- Carries an air cylinder behind the upright plate of a machine column. The cylinder stands on this part, and its rod pulls a carriage up from below.
- Upright plate: 12 mm mild steel; its rear face is the datum.
- Cylinder: 92 mm square, axis 74 mm behind the datum and parallel to it. Its mounting face has a 45 mm collar, 30 mm long, round the rod, and four M10 threads on a 72 mm square. A check valve screws into the middle of its rear side, 12 mm above the mounting face; the valve's round body is 24 mm across, and its tube ports reach up to 28 mm sideways.
- Load: 700 N down the cylinder's axis. That is 250 N of carriage and 400 N from an operator pulling on trapped air, plus the cylinder's own weight.
- The rod's coupling accepts 2 mm of sideways error.
- The column is stress-relieved and painted once complete.
- Needed: five a year.

The load acts 74 mm out from the upright plate, so this is a short cantilever. I make it from 12 mm S235 and weld it to the column.

At the root 700 N x 74 mm gives 52 N m. With 110 mm of width the stress is 52,000 / 2640 = 20 MPa, so it needs no ribs, and the space below stays free for the screws and the rod.

The outline is laser-cut, 110 mm wide and 128 mm deep, which leaves 9 mm round the cylinder at the sides and 8 mm at the back. The middle hole is 45.5 mm for the 45 mm collar, and the four screw holes are 11 mm. That gives the cylinder a little room on a welded part, and the coupling takes up what remains. The two free corners are rounded to 10 mm.

With a straight rear edge the check valve would have no clearance: its body has a radius of 12 mm and sits 12 mm up, so it would touch the 8 mm of shelf that stand out at the back. The rear edge therefore has a notch in the middle, 60 mm wide and 10 mm deep, whose corners stay 4.5 mm from the screw holes. Its floor lies 2 mm inside the cylinder's rear face, more than the 0.25 mm that the collar can shift in its hole, and the valve's ports can swing past as it is screwed in.

CAD program (FreeCAD, mm):

```python
"""Cylinder shelf. The upright plate's rear face is at y = 41, and the cylinder stands on z = 352."""

import FreeCAD as App
import Part
from FreeCAD import Vector

UP, DOWN = Vector(0, 0, 1), Vector(0, 0, -1)
CLEAR = {2.5: 2.7, 3: 3.4, 4: 4.5, 5: 5.5, 6: 6.6, 8: 9, 10: 11}
SEAT_DEPTH = 2


def pair(half, middle=0):
    return middle - half, middle + half


PLATE_T = 12
COLUMN_SEAT = 31
COLUMN_FACE = COLUMN_SEAT - SEAT_DEPTH
COLUMN_BACK = COLUMN_FACE + PLATE_T
CYLINDER_Y = 115
CYLINDER_Z = 352
CYLINDER_HOLES = pair(36)


def drill(shape, points, way, d, depth):
    return shape.cut([Part.makeCylinder(d / 2, depth, Vector(*point), way) for point in points])


def symmetric(half):
    """The corners of the right half, and their mirror images."""
    return half + [(-x, y) for x, y in reversed(half)]


# The notch in the rear edge clears the check valve, and its ports as it is screwed in
corners = symmetric([(55, COLUMN_BACK), (55, CYLINDER_Y + 54), (30, CYLINDER_Y + 54), (30, CYLINDER_Y + 44)])
points = [Vector(x, y, CYLINDER_Z - PLATE_T) for x, y in corners]
shelf = Part.Face(Part.makePolygon(points + points[:1])).extrude(UP * PLATE_T)

rear_corners = [
    e for e in shelf.Edges
    if abs(abs(e.CenterOfMass.x) - 55) < 1e-3 and abs(e.CenterOfMass.y - (CYLINDER_Y + 54)) < 1e-3
]
shelf = shelf.makeFillet(10, rear_corners)

shelf = drill(shelf, [(0, CYLINDER_Y, CYLINDER_Z)], DOWN, 45.5, PLATE_T)
shelf = drill(shelf, [(x, CYLINDER_Y + y, CYLINDER_Z) for x in CYLINDER_HOLES for y in CYLINDER_HOLES], DOWN, CLEAR[10], PLATE_T)

result = shelf
Part.show(result)
```
